- Joins a servo's output to a plastic gripper jaw. All distances run outward along the axis from the end of the servo's spline.
- Servo: 25-tooth spline, 5.9 mm over the teeth, 5.4 at the roots and 3.4 mm long, with an M2.5 thread in its end. The screw is 6 mm long with a 4.5 mm head.
- Body wall from 0.35 to 2.15 mm, with an 8.4 mm hole. The hub must not touch it.
- Jaw: a hexagonal socket 7.96 mm across flats with small crush ribs, from a floor at 3.1 mm to its mouth at 6.7 mm. A 7.76 mm round hole continues inward from the floor.
- Outer ear: a 10.2 mm hole, covered at 9.9 mm.
- Torque is 0.6 N m in work and 1.8 N m at stall, both ways, with little play.
- It goes in from outside, and a technician must be able to draw it out again.
- 3,000 a year.

Spline teeth 0.25 mm high carry the whole torque. At stall, 1.8 N m at a mean radius of 2.8 mm is about 640 N. Over 25 teeth 2.5 mm long that is 41 MPa of contact, if all share it: easy for steel, doubtful for plastic. Stainless 303 cuts well and needs no plating.

Hexagon bar of 8 mm gives the drive flats for nothing. A slug is turned at both ends and the spline is broached, running out into a relief groove 6.2 mm across. The tube left round that groove, 7.8 over 6.2 mm, sees 32 MPa in torsion at stall.

The 7.8 mm nose passes the body wall with 0.3 mm to spare, and its shoulder stops on the socket's floor. A 2.5 mm web rests on the spline's end and takes the screw, which leaves 3.5 mm of thread engaged. The head sits in a 4.8 mm bore, with a groove near the mouth for a puller.

The model, in build123d:

```python
"""Drive hub. Turned from hexagon bar; the nose's face lies on z = 0, z points outward, and the end of the servo's spline, the brief's datum, is at z = 3.2."""

import math
from build123d import *

UP = (Align.CENTER, Align.CENTER, Align.MIN)
HUB_AF, HUB_L, HUB_NOSE_D, HUB_NOSE_L, HUB_EDGE = 8.0, 11.5, 7.8, 6.3, 0.3  # drawn hexagon bar, h9
HUB_WEB, HUB_HOLE_D, HUB_BORE_D, HUB_RELIEF_D, HUB_RELIEF_W = 2.5, 2.7, 4.8, 6.2, 0.7
HUB_PULLER_D, HUB_PULLER_DEPTH = 5.8, 2.5  # groove for a puller
SPLINE_D = 5.9
SPLINE_ROOT_D = 5.4
SPLINE_TEETH = 25
SPLINE_H = 3.4
SPLINE_PLAY = 0.02
HUB_SPLINE_L = SPLINE_H - 0.2


def polar(radius, angle):
    return radius * math.cos(math.radians(angle)), radius * math.sin(math.radians(angle))


def spline_points(play=0.0):
    """The 25-tooth servo spline, 5.9 across."""
    return [polar((SPLINE_ROOT_D if k % 2 else SPLINE_D) / 2 + play, k * 180 / SPLINE_TEETH) for k in range(2 * SPLINE_TEETH)]


nose, corner = HUB_NOSE_D / 2, HUB_AF / 2 / math.cos(math.pi / 6) + HUB_EDGE
relief_z, seat_z, e = HUB_SPLINE_L - HUB_RELIEF_W, HUB_SPLINE_L + HUB_WEB, HUB_EDGE
with BuildPart() as hub:
    with BuildSketch(Plane.XZ):
        Polygon((SPLINE_ROOT_D / 2 + e, 0), (nose - e, 0), (nose, e), (nose, HUB_NOSE_L), (corner - 2 * e, HUB_NOSE_L), (corner, HUB_NOSE_L + 2 * e),
                (corner, HUB_L - 2 * e), (corner - 2 * e, HUB_L),
                (HUB_BORE_D / 2, HUB_L), (HUB_BORE_D / 2, seat_z), (HUB_HOLE_D / 2, seat_z), (HUB_HOLE_D / 2, HUB_SPLINE_L),
                (HUB_RELIEF_D / 2, HUB_SPLINE_L), (HUB_RELIEF_D / 2, relief_z), (SPLINE_ROOT_D / 2, relief_z), (SPLINE_ROOT_D / 2, e), align=None)
    revolve(axis=Axis.Z)
    with Locations((0, 0, HUB_L - HUB_PULLER_DEPTH)):
        Cylinder(HUB_PULLER_D / 2, HUB_RELIEF_W, align=UP, mode=Mode.SUBTRACT)
    with BuildSketch():
        RegularPolygon(HUB_AF / 2, 6, major_radius=False)
    extrude(amount=HUB_L, mode=Mode.INTERSECT)
    with BuildSketch():
        Polygon(*spline_points(SPLINE_PLAY), align=None)
    extrude(amount=HUB_SPLINE_L - HUB_RELIEF_W / 2, mode=Mode.SUBTRACT)

result = hub.part
```
